This frame carries the chest of a toy that folds from car to robot. Datum: centre line and the 3 mm chest pin, on which it swings between the back link's cheeks, 35.3 apart. A second cross pin, held fast 64 ahead and 27 below, joins it to the legs, whose lugs lie 12.2 to 14.8 out. On each side it carries:
- upright 3 mm arm pins, 40 out and 18 ahead, and 47.5 out and 25 ahead, with links 12 below the datum;
- a push rod, 22 to 35.5 out, sliding 14.3 at that level under an 11 N spring;
- hood and splitter bosses, 42.5 out and 39 ahead, with faces 12 and 14 below;
- a grille screw, 35.5 out, 50 ahead and 22 below;
- a 3 mm headlamp, upright in the floor, 56 out and 46 ahead.

A head on a lever 29.4 wide folds down through the middle. A 2.5 mm cable tie, 8 right of centre and 59 ahead, holds the sensor board's leads to the frame. A bump on the nose sends about 130 N into the leg pin. We make 100,000 a year.

Everything here hangs from two cross pins, so the frame is a flat floor with a stiff box in its middle. It is one ABS moulding, parted under the floor, with side pins for the cross bores.

The floor is 2 mm thick, which the hood and splitter bosses clamp between them. Under the shoulders a pad brings it to 3.2. Each arm pin is pressed 8.3 mm deep into a boss that hangs below, since the floor alone would let it tilt.

The head's well is 30 wide between walls 2.2 thick. These walls turn on the chest pin and run forward over the leg pin's lugs, so that a bump passes through deep walls and not through the thin floor.

Low rails guide each push rod with 0.15 of play a side. A horn takes its spring, and an edge and a block stop the arm shut and open.

The model, in CadQuery:

```python
"""Chest frame, drawn as it lies in the car: x to the left, y to the tail, z up.
The chest pin, the brief's datum, runs across at y = -192, z = 49."""

import math
import cadquery as cq

WALL = 1.7
DRAFT = 1
LEAD_IN = 0.3
PIN, PIN_RUN, PIN_GRIP = 3, 3.2, 2.95  # steel pins, and their running and tight bores
PILOT = 2.1
SCREW_HOLE = 2.9
LED_D = 3  # T-1 lamp
CHEST_PIVOT, TORSO_PIVOT = (-192, 49), (-256, 22)  # of the four-bar of base, back, chest and legs
HEAD_SWING = 59.5  # from its stop in the chest to upright
DRIVE_LINK_AT, GUIDE_LINK_AT = (40, -210), (47.5, -217)  # (x, y) of the shoulder pins
GRILLE_SCREW = (35.5, 27)
LAMP_AT = (56, -238)
FRAME_Z, FRAME_TOP, WELL_X, WELL_FRONT = 35, 37, (15, 17.2), -240  # chest frame, with the well for the head
WALL_NOSE = (-258, 39.5)  # the well's side walls run on to here, over the lugs of the torso pin
HOOD_SCREW, ROD_POST, ROD_X, ROD_TOP = (42.5, -231), (28.5, -227), (22, 35.5), 40.2
FRAME_HORN = (20.3, -243.6, 43)
FRAME_HORN_W = 3
SHUT_STOP, OPEN_STOP = (51.95, -213), (57, -220.1)  # the frame's edge under the shut arm, and the block that the open one meets
LINK_EYE = 6.4
SHOULDER_FOOT = 27.5
PIN_FLOOR = 28.7
TIE_AT, TIE_SPAN, TIE_W, TIE_T = (-8, -251), 5, 2.5, 1  # a cable tie through two slots in the frame takes the pull off the board's solder joints
NECK_Z = 56
TORSO_LUG_X = (12.2, 14.8)


def block(x0, x1, y0, y1, start, end, draft=0):
    """A rectangle drawn out from start to end; with draft it narrows toward the end."""
    width, length, height = x1 - x0, y1 - y0, end - start
    foot = cq.Workplane("XY", origin=((x0 + x1) / 2, (y0 + y1) / 2, start)).rect(width, length)
    if not draft:
        return foot.extrude(height)
    narrow = 2 * abs(height) * math.tan(math.radians(draft))
    return foot.workplane(offset=height).rect(width - narrow, length - narrow).loft(ruled=True)


def post(at, d, start, end, draft):
    """A round boss, peg or hole, d across at its start."""
    length = abs(end - start)
    tip = d / 2 - length * math.tan(math.radians(draft))
    way = cq.Vector(0, 0, math.copysign(1, end - start))
    return cq.Workplane(obj=cq.Solid.makeCone(d / 2, tip, length, cq.Vector(at[0], at[1], start), way))


def side_plate(points):
    """A (y, z) side profile, drawn out to the left."""
    return cq.Workplane("YZ").polyline(points).close().extrude(60)


def fin(plate, x0, x1, root, tip):
    """An upright plate with a side profile; its faces lean in from the height of its root to that of its tip."""
    lean = abs(tip - root) * math.tan(math.radians(0.6))
    beyond = (tip - root) * 0.1
    wedge = (
        cq.Workplane("XZ")
        .polyline([
            (x0 - lean / 10, root - beyond),
            (x1 + lean / 10, root - beyond),
            (x1 - lean * 1.1, tip + beyond),
            (x0 + lean * 1.1, tip + beyond),
        ])
        .close()
        .extrude(400, both=True)
    )
    return plate.intersect(wedge)


def pair(shape):
    """Left-hand features with their right-hand twins."""
    return shape.mirror("YZ", union=True)


def lead_in(at, d, mouth):
    """The chamfer at the mouth of a bore."""
    return post(at, d + 2 * LEAD_IN + 0.2, mouth + 0.1, mouth - LEAD_IN - 0.2, 45)


def cross_bore(at, d, mouth):
    """A bore right across, with the chamfer at which its pin enters from the left."""
    r, flare = d / 2, 2 * LEAD_IN
    return (
        cq.Workplane("XY", origin=(0, *at))
        .polyline([(-100, 0), (-100, r), (mouth - 0.4, r), (mouth - 0.4 + flare, r + flare), (100, r + flare), (100, 0)])
        .close()
        .revolve(360, (0, 0), (1, 0))
    )


CROSS_BORES = [  # place, diameter and the x of the mouth
    (CHEST_PIVOT, PIN_RUN, WELL_X[1] - 0.1),
    (TORSO_PIVOT, PIN_GRIP, TORSO_LUG_X[1] + 3.1),
]
LEVER_EDGE = [(-212, NECK_Z - 2), (-194, 45.3)]  # the head lever's lower edge, which comes to rest on the frame's stop

# Carries the hood, the grille, the push rods and the shoulder pins
floor = [
    (20, -259), (37, -246), (47, -243), (52.5, -241.6), (58.5, -240), (60, -235),
    (OPEN_STOP[0] + 0.3, -230), (OPEN_STOP[0] + 0.3, OPEN_STOP[1] + 0.1),
    (SHUT_STOP[0] - 0.6, OPEN_STOP[1] + 0.1), (SHUT_STOP[0] - 0.6, SHUT_STOP[1] - 2),
    SHUT_STOP, (SHUT_STOP[0], SHUT_STOP[1] + 3),
    (42, -200.5), (21, -199), (17.2, -199), (17.2, -194.5),
]
y, z = CHEST_PIVOT
wall = side_plate([
    (WALL_NOSE[0] - 0.1, FRAME_Z + 1), WALL_NOSE, (WELL_FRONT - WALL + 0.2, 49),
    (-230, 53.5), (-213, 58.5), (-206, 58.5), (-204, 53.2),
    (y + 4.2, z + 4.2), (y + 4.2, z - 2), (-194.5, FRAME_Z + 1),
]).faces(">Y").edges("|X").fillet(4)

swing = math.radians(HEAD_SWING)
turn = complex(math.cos(swing), math.sin(swing))
a, b = (complex(y, z) + (complex(*p) - complex(y, z)) * turn for p in LEVER_EDGE)
stop = [(v, a.imag + (v - a.real) * (b - a).imag / (b - a).real) for v in (-198.6, -194.9)]

lug = side_plate([
    (TORSO_PIVOT[0] - 3.2, FRAME_Z + 1),
    (TORSO_PIVOT[0] - 2.9, TORSO_PIVOT[1] - 4),
    (TORSO_PIVOT[0] + 4, TORSO_PIVOT[1] - 4),
    (TORSO_PIVOT[0] + 8, FRAME_Z + 1),
])
lug = lug.faces("<Z").edges("<Y").fillet(2.5)
lug = lug.faces("<Z").edges(">Y").fillet(3.5)

pad = [(21.3, -230.5), (32, -230.5), (38, -224), (51.1, -223), (51.1, -210.5), (42, -202), (21.3, -202.5)]  # stiffens the floor under the shoulders
(gx, gz), (hx, hy, hz), r = GRILLE_SCREW, FRAME_HORN, FRAME_HORN_W / 2
horn = side_plate([
    (hy - r - 0.1, FRAME_Z + 1), (hy - r, hz + 1), (hy - r - 1.4, hz + 1), (hy - r - 1.3, hz + 2.8),
    (hy + r, hz + 2.8), (hy + r + 0.1, hz - 3.5), (hy + 7, FRAME_Z + 1),
])

part = (
    cq.Workplane("XY", origin=(0, 0, FRAME_Z))
    .polyline([*floor, *((-u, v) for u, v in reversed(floor))])
    .close()
    .extrude(FRAME_TOP - FRAME_Z)
    .cut(block(-WELL_X[0] + 0.05, WELL_X[0] - 0.05, WELL_FRONT, -198.8, 30, 40))
)

# The well, its stop and the lugs
part = (
    part.union(pair(fin(wall, *WELL_X, FRAME_Z, 59)))
    .union(block(-16, 16, WELL_FRONT - WALL + 0.05, WELL_FRONT - 0.05, FRAME_Z + 1, 49, 0.6))
    .union(
        cq.Workplane("YZ")
        .polyline([(-198.7, FRAME_Z + 1), *stop, (-194.8, FRAME_Z + 1)])
        .close()
        .extrude(16, both=True)
    )
    .union(pair(fin(lug, TORSO_LUG_X[1] + 0.4, TORSO_LUG_X[1] + 3.2, FRAME_Z, 18)))
)

# Rod guides, horns and the stops of the open arms
part = (
    part.union(pair(block(ROD_X[0] - 1.7, ROD_X[0] - 0.15, hy, -205, FRAME_Z + 1, FRAME_TOP + 2.5)))
    .union(pair(block(ROD_X[1] + 0.15, ROD_X[1] + 1.7, -243, -216, FRAME_Z + 1, FRAME_TOP + 2.5)))
    .union(pair(fin(horn, hx - r, hx + r, FRAME_Z, hz + 3)))
    .union(pair(block(OPEN_STOP[0] - 3, OPEN_STOP[0], OPEN_STOP[1] - 7, OPEN_STOP[1], FRAME_Z + 1, FRAME_TOP + 6, 0.6)))
    .cut(pair(block(hx - r - 0.2, hx + r + 0.2, hy - r - 1.8, hy - r - 0.1, FRAME_Z - 1, FRAME_TOP + 0.5)))  # under the horn's lip
)

# Rod posts and shoulders
part = part.union(pair(post(ROD_POST, 5.05, FRAME_Z + 1, ROD_TOP + 0.2, 0.6)))
part = part.union(pair(cq.Workplane("XY", origin=(0, 0, FRAME_Z - 1.2)).polyline(pad).close().extrude(2.2)))
for at in (DRIVE_LINK_AT, GUIDE_LINK_AT):
    part = part.union(pair(post(at, LINK_EYE + 0.3, FRAME_Z + 1, SHOULDER_FOOT, DRAFT)))

# Grille tabs, with their slots
grille_slot = (
    cq.Workplane("XZ", origin=(0, -238, 0))
    .polyline([(gx - 1.7, gz - 4), (gx + 1.7, gz - 4), (gx + 1.45, gz + 1.5), (gx - 1.45, gz + 1.5)])
    .close()
    .extrude(8)
    .faces(">Z")
    .edges("|Y")
    .fillet(1.3)
)
part = part.union(pair(block(gx - 4, gx + 4, -243, -241, FRAME_Z + 1, gz - 3, 0.5))).cut(pair(grille_slot))

# The cored hole for a thread-forming screw
part = part.cut(pair(post(ROD_POST, PILOT + 0.06, ROD_TOP + 1.2, 30, 0.55)))
part = part.cut(pair(lead_in(ROD_POST, PILOT, ROD_TOP + 0.2)))

# Hood screws and lamps
part = part.cut(pair(
    cq.Workplane("XY", origin=(0, 0, 30))
    .moveTo(*HOOD_SCREW)
    .circle(SCREW_HOLE / 2)
    .moveTo(*LAMP_AT)
    .circle((LED_D + 0.1) / 2)
    .extrude(10)
))

# Shoulder pins
for at in (DRIVE_LINK_AT, GUIDE_LINK_AT):
    part = part.cut(pair(post(at, PIN_GRIP - 0.06, PIN_FLOOR, FRAME_TOP + 1, -0.55)))
    part = part.cut(pair(lead_in(at, PIN, FRAME_TOP)))

for at, d, mouth in CROSS_BORES:
    part = part.cut(cross_bore(at, d, mouth))

# Cable tie slots
part = part.cut(
    cq.Workplane("XY", origin=(*TIE_AT, 30))
    .rarray(TIE_SPAN + TIE_T + 0.6, 1, 2, 1)
    .rect(TIE_T + 0.6, TIE_W + 0.6)
    .extrude(10)
)

result = part
```
